This is the front of a robot's zoom camera housing, a square tube 82 mm outside and 76 mm inside, with 5 mm inner corners. M3 screws enter through the middle of its top and bottom walls, 5.5 mm behind the front end. In mm from the tube's centre, seen from the front, the camera looks out at (0, −6.5) through a glass 40 across and 3 thick, framed by a bonded ring 46 across and 1.5 thick. A wiper sweeps over both, so nothing may stand proud there; its 16 mm servo has an M8 nose at (28, −21.5). Two lamps, 15 across with a shoulder behind, shine from (±16, 27). The lens starts 4 mm behind the tube's end. Stray light from the lamps must not reflect into the picture. 120 a year.

The wiper decides most of this face: glass, ring and plate must lie in one plane. Stepped seats of that accuracy, with three more openings, suit milling from 6061, and black anodising keeps reflections down.

The flange is 80 mm square and 3 mm thick, 1 mm inside the tube's edge all round. Behind it a 75.6 mm register enters the tube by 2 mm and centres the face with 0.2 mm a side.

The ring's seat is 46.3 mm wide and 1.5 mm deep, and the glass seat 40.2 mm wide and 3 mm deep, so both finish flush. A 37 mm opening leaves a ledge under the glass, and 2 mm remains to the lens.

Lugs at top and bottom reach 10 mm back and take the M3 screws, so none shows in front. They are 14 mm wide, which leaves room for the lamps beside the upper one. The lamp holes are 15.1 mm.

The part in CadQuery (millimetres):

```python
"""Zoom face."""

import cadquery as cq

CAMERA = 82
CAMERA_R = 8
CAMERA_WALL = 3
FACE, FACE_T, FACE_REGISTER, FACE_LUG, LUG_SCREW = 80, 3, 2, (14, 6.5, 10), 5.5
LENS_DROP = 6.5
LAMP_X = 16
LAMP_UP = 27
LAMP_D = 15
ZOOM_RING = (46, 40.4)
ZOOM_GLASS = (40, 3)
RING_SUNK = 1.5
WIPER_AT = (28, -21.5)
SIDES = (-1, 1)

REGISTER = CAMERA - 2 * CAMERA_WALL - 0.4
LENS = (0, -LENS_DROP)
LAMPS = [(s * LAMP_X, LAMP_UP) for s in SIDES]
FACE_THICK = FACE_T + FACE_REGISTER


def make_rear_cap():
    """The face's blank, which uncut also closes the tube's rear end: a flange, a register in the housing, and a lug for a screw above and below."""
    flange = cq.Workplane("XY").rect(FACE, FACE).extrude(FACE_T).edges("|Z").fillet(CAMERA_R - 1)
    register = (
        cq.Workplane("XY")
        .rect(REGISTER, REGISTER)
        .extrude(-FACE_REGISTER)
        .edges("|Z")
        .fillet(CAMERA_R - CAMERA_WALL)
    )
    lugs = (
        cq.Workplane("XY")
        .pushPoints([(0, s * (REGISTER - FACE_LUG[1]) / 2) for s in SIDES])
        .rect(*FACE_LUG[:2])
        .extrude(-FACE_LUG[2])
        .edges("|Z")
        .fillet(1.5)
    )
    threads = (
        cq.Workplane("XZ", origin=(0, 0, -LUG_SCREW))
        .circle(3 / 2)
        .extrude(REGISTER / 2, both=True)
    )
    return flange.union(register).union(lugs).cut(threads)


def window_steps(ring_d, glass_d, glass_seat):
    """Diameter and depth of the seats for ring and glass, and of the opening."""
    return (ring_d + 0.3, RING_SUNK), (glass_d + 0.2, glass_seat), (glass_d - 3, FACE_THICK)


ZOOM_STEPS = window_steps(ZOOM_RING[0], *ZOOM_GLASS)  # glass and ring lie flush, for the wiper

face = make_rear_cap().faces(">Z").workplane(origin=(0, 0, 0))
for d, deep in ZOOM_STEPS:
    face = face.pushPoints([LENS]).hole(d, deep).faces(">Z").workplane(origin=(0, 0, 0))

result = (
    face.pushPoints(LAMPS)
    .hole(LAMP_D + 0.1, FACE_THICK)
    .faces(">Z")
    .workplane(origin=(0, 0, 0))
    .pushPoints([WIPER_AT])
    .hole(8, FACE_THICK)
)
```
